Two covers on a truck's nose lie at different heights. A cross member is needed where they meet: it carries the edge of the higher one and closes the step.

- It spans 240 mm between two welded side plates.
- Datum: the underside of the higher cover, a 5 mm lid that ends flush with the member's front face.
- The lower cover is 5 mm thick. Its underside lies 18 mm below the datum, and it ends 2 mm in front of the member.
- Leads cross underneath; their tops lie 56 mm below the datum.
- Someone may lean on the lid's edge with 500 N.
- The lid comes off for service.
- Yearly need: 12.

The step is 18 mm high, so the bar must reach below the lower cover's underside to close it. I make it 33 mm high: 15 mm of overlap, with 23 mm left over the leads. The 2 mm joint between the lower cover and the bar stays open straight down: it keeps fingers out, but not water or swarf.

At 20 mm thick it gives the lid a broad edge to lie on. Strength is no issue: 500 N in the middle of 240 mm gives 30 Nm, and a 20 x 33 mm section sees 8 MPa.

It is laser-cut from S355 plate, welded between the side plates and painted black. It has no holes. The lid rests on it and lifts off, so nothing is fastened here.

CAD program (CadQuery, mm):

```python
"""Nose bar, drawn at its place on the truck: x runs across from the outside of one side plate, y up from the floor. The brief's datum is y = TOP; the thickness lies about z = 0."""

import cadquery as cq

DECK = 450
COVER = 5
TOP = DECK - COVER
SIDE = 20
NOSE_X = 280
NOSE_TOP = 427

bar = (
    cq.Workplane("XY")
    .moveTo(SIDE, NOSE_TOP - 15)
    .lineTo(NOSE_X - SIDE, NOSE_TOP - 15)
    .lineTo(NOSE_X - SIDE, TOP)
    .lineTo(SIDE, TOP)
    .close()
    .extrude(SIDE / 2, both=True)
)

result = bar
```
